Screw of a small linear actuator, driven by the buyer's motor. Positions run along the axis from the rail's motor end, positive away from the motor.

- Nut: right hand, lead 6 mm, balls of 1.588 mm on an 8.4 mm circle. It travels between about 36 and 120 mm.
- Thrust bearings: bore 6, from -13 to -3, clamped by a 3 mm collar and an M6 x 0.75 nut reaching to -21. The nut is tightened to 2 N m, with the shaft held at its far end.
- Coupling: 5 mm bore, gripping from -31 to -21.
- Far bearing: bore 5, from 153 to 158, kept on by a DIN 6799 ring for a 3.2 mm groove. Nothing may pass 160.
- Bumpers with a 9 mm bore surround the shaft.
- Loads: 0.8 N m, 1,760 N static thrust, 5,900 rpm.
- Our shop has no thread grinder.

A quench after cutting would bend the shaft and shift its lead, and we couldn't grind the thread true again. The shaft is therefore cut from bar that is bought hardened, straightened and ground. The groove is turned in the hard skin and polished, and the journals are ground between centres.

The outside is 8 mm, 0.5 clear of the bumpers. The groove is a gothic arch of 0.86 mm radius, so each ball bears on one flank at about 45 degrees in either direction. It leaves a 6.78 mm root.

The bearings sit against shoulders at -3 and 153. A relief of 4.9 mm ends the M6 thread under the collar. It is the weakest section in torsion: the motor's 0.8 N m gives 16 x 800/(π x 4.9³) = 35 MPa, and tightening the nut gives up to 16 x 2,000/(π x 4.9³) = 87 MPa. Two flats, 7 across and 5 long, lie just inside the far bearing and hold the shaft while the nut is tightened.

CAD program (build123d, mm):

```python
"""Ball screw shaft. Along z, from the rail's motor end, positive away from the motor."""

import math
from build123d import *

BLOCK_Y = 50                                   # middle of the block, from the rail's motor end
DRAFT = 1                                      # default angle of lean(), in degrees; not used here
LEAD_IN = 0.3
SCREW_D, LEAD = 8, 6
BALL_CIRCLE = 8.4
TURNS = 2.5
ARCH_R, ARCH_RISE, ARCH_SHIFT = 0.86, 0.05, 0.025   # gothic arch in the axial plane, bearing at about 45 degrees
SPANNER_AF, SPANNER_L = 7, 5                   # flats inside the far bumper, held while the lock nut is tightened
CIRCUIT_L = TURNS * LEAD
GROOVE_PHASE = (BLOCK_Y - CIRCUIT_L / 2) % LEAD
FIXED_BORE = 6
FIXED_W = 5
FIXED_Y = -3
SUPPORT_BORE = 5
SUPPORT_W = 5
SUPPORT_Y = 153
COLLAR_L = 3
LOCK_T = 5
THREAD_RELIEF_D, THREAD_RELIEF_W, THREAD_L = 4.9, 1.2, 5.6
DRIVE_D, DRIVE_L = 5, 10                                 # 5 h7, for a clamping coupling
CLIP_GROOVE_D = 3.2
CLIP_T = 0.6
SHAFT_TIP = 159.8
CENTRE_D = 1.6
FIXED_END = FIXED_Y - 2 * FIXED_W
LOCK_Y = FIXED_END - COLLAR_L
DRIVE_Y = LOCK_Y - LOCK_T
SIDES = (-1, 1)


def lean(height, angle=DRAFT):
    return height * math.tan(math.radians(angle))


def groove_turn(side, gap=0):
    """One turn of the gothic arch groove about z: side 1 in the shaft, -1 in the nut; with a gap, what may reach into it."""
    radius = ARCH_R - gap
    middle, depth = BALL_CIRCLE / 2 + side * ARCH_RISE, math.sqrt(radius ** 2 - ARCH_SHIFT ** 2)
    with BuildPart(mode=Mode.PRIVATE) as turn:
        with BuildLine() as path:
            Helix(LEAD, LEAD, BALL_CIRCLE / 2)
        with BuildSketch(Plane.XZ):
            with BuildLine():
                for flank in SIDES:
                    ThreePointArc((middle - depth, 0), (middle, flank * (radius - ARCH_SHIFT)), (middle + depth, 0))
            make_face()
        sweep(path=path.line, is_frenet=True)
    return turn.part


c, tip, clip = LEAD_IN, DRIVE_Y - DRIVE_L, SUPPORT_Y + SUPPORT_W
drive, fixed, land, support = DRIVE_D / 2, FIXED_BORE / 2, SCREW_D / 2, SUPPORT_BORE / 2
relief, groove_end, centre = DRIVE_Y + THREAD_L, clip + CLIP_T + 0.05, lean(CENTRE_D / 2, 60)
with BuildPart() as shaft:
    with BuildSketch(Plane.XZ):
        Polygon((0, tip + centre), (CENTRE_D / 2, tip), (drive - c, tip), (drive, tip + c),
                (drive, DRIVE_Y), (fixed, DRIVE_Y + fixed - drive), (fixed, relief),
                (THREAD_RELIEF_D / 2, relief), (THREAD_RELIEF_D / 2, relief + THREAD_RELIEF_W), (fixed, relief + THREAD_RELIEF_W),
                (fixed, FIXED_Y), (land, FIXED_Y), (land, SUPPORT_Y - 2 * c), (land - 2 * c, SUPPORT_Y), (support, SUPPORT_Y),
                (support, clip), (CLIP_GROOVE_D / 2, clip), (CLIP_GROOVE_D / 2, groove_end), (support, groove_end),
                (support, SHAFT_TIP - c), (support - c, SHAFT_TIP), (CENTRE_D / 2, SHAFT_TIP), (0, SHAFT_TIP - centre), align=None)
    revolve(axis=Axis.Z)
    with BuildSketch(Plane.XY.offset(SUPPORT_Y)):
        Rectangle(2 * SCREW_D, 2 * SCREW_D)
        Rectangle(SPANNER_AF, 2 * SCREW_D, mode=Mode.SUBTRACT)
    extrude(amount=-SPANNER_L, mode=Mode.SUBTRACT)
    # Ball groove; turned in the bar's hard skin and polished, not ground
    turn = groove_turn(1)
    for k in range(-1, int(SUPPORT_Y / LEAD) + 1):
        with Locations((0, 0, GROOVE_PHASE + k * LEAD)):
            add(turn, mode=Mode.SUBTRACT)

result = shaft.part
```
